Inside a spray gun's barrel this seat parts supply air at 3.5 bar from the outgoing air, and a sliding valve closes on it. Taking the floor of the front guide's 7.3 mm bore as datum, the guide's flange ends at 3 mm and must be clamped with 0.09 mm of squeeze, its 4.4 mm lip reaches 4.5 mm, air leaves through a 4 mm hole in the top of the bore centred at 6.5 mm, an 8 mm reamed bore runs from 4.5 to 13.2 mm and opens by a drill-point cone to 9 mm at 13.5 mm, and the valve, a 3.5 mm tube with a 90° cone up to 7.5 mm wide, must close at 15 mm. Spring and air press the seat forward with 26 N; it goes in from behind through an M10 x 1 thread, can be renewed, and 20,000 a year are needed.

A metal cone seals best on something that yields a little, and this shape, with slot and steps, moulds in one shot: acetal.

A land 3 mm long and 8.1 mm across is pressed into the 8 mm bore and seals the two chambers from each other; it is held to js11 for that reason. Behind it an 8.8 mm flange stops on the bore's conical edge, where spring and air keep it, and still passes the M10 thread.

The valve closes on the edge of a 5.5 mm bore. From there a 4.7 mm way leaves 7.7 mm² round the tube. The nose reaches forward to clamp the guide, and a slot 2.2 mm wide, open at the front, lets the air out toward the hole above without an undercut in the mould. The way widens to 5 mm at the nose, which gives draft and clears the guide's lip. A flat on the flange takes the gate's scar, clear of the bore.

The model, in OpenSCAD:

```openscad
/* Valve seat. Moulded, and pressed in to its shoulder, where the valve spring keeps it. It parts the two chambers; its slotted nose clamps the front guide.
z runs back along the barrel, with the floor of the guide's bore at z = 75 (GUIDE_X); x points down. */

$fn = 96;
eps = 0.01;

SQUEEZE = 0.09;  // of the PTFE front guide
POINT = 2 * tan(59);
GUIDE_X = 75;
CHAMBER_D = 9;
CHAMBER_X = 88.5;
SEAT_FIT = 8;
GUIDE_L = 3;
SEAT_NOSE_D = 6.7;
SEAT_WAY = 4.7;
SEAT_TIP = 82.5;
SEAT_D = 8.8;
SEAT_END = 90;
SEAT_TIGHT = 0.1;
SEAT_LAND = 3;
SEAT_BORE = 5.5;
SEAT_BORE_L = 1.5;
SEAT_SLOT_W = 2.2;
SEAT_SLOT_END = 82;
SEAT_SLOT_R = 0.6;
SEAT_FLAT = 4.1;  // on its flange, so that the gate's scar stands clear of the bore
SEAT_X = GUIDE_X + GUIDE_L - SQUEEZE;
SEAT_FOOT = CHAMBER_X - (CHAMBER_D - SEAT_FIT - SEAT_TIGHT) / POINT;

d = SEAT_FIT + SEAT_TIGHT;

// The solid of revolution about z, through corners [diameter, z].
module revolved(corners) {
    rotate_extrude()
        polygon([
            [0, corners[0][1]],
            for (c = corners) [c[0] / 2, c[1]],
            [0, corners[len(corners) - 1][1]]
        ]);
}

module body() {
    revolved([
        [SEAT_NOSE_D, SEAT_X],
        [SEAT_NOSE_D + 0.2, SEAT_TIP - 0.5],
        [d - 0.5, SEAT_TIP],
        [d, SEAT_FOOT - SEAT_LAND],
        [d, SEAT_FOOT],
        [SEAT_D, SEAT_FOOT + (SEAT_D - d) / POINT],
        [SEAT_D, SEAT_END]
    ]);
}

module bore() {
    revolved([
        [SEAT_WAY + 0.3, SEAT_X - eps],
        [SEAT_WAY + 0.3, SEAT_X],
        [SEAT_WAY, SEAT_END - SEAT_BORE_L],
        [SEAT_BORE, SEAT_END - SEAT_BORE_L],
        [SEAT_BORE, SEAT_END + eps]
    ]);
}

// Its flanks run on below the nose, so that only the corners at its end are round.
module slot() {
    low = 2 * SEAT_X - SEAT_SLOT_END;
    rotate([90, 0, 90])
        linear_extrude(2 * d, center = true)
            offset(r = SEAT_SLOT_R) offset(delta = -SEAT_SLOT_R)
                polygon([
                    [-SEAT_SLOT_W / 2 - 0.2, low],
                    [-SEAT_SLOT_W / 2, SEAT_SLOT_END],
                    [SEAT_SLOT_W / 2, SEAT_SLOT_END],
                    [SEAT_SLOT_W / 2 + 0.2, low]
                ]);
}

module flat() {
    translate([SEAT_FLAT, -SEAT_D, SEAT_END - SEAT_D])
        cube([SEAT_D, 2 * SEAT_D, 2 * SEAT_D]);
}

difference() {
    body();
    bore();
    slot();
    flat();
}
```
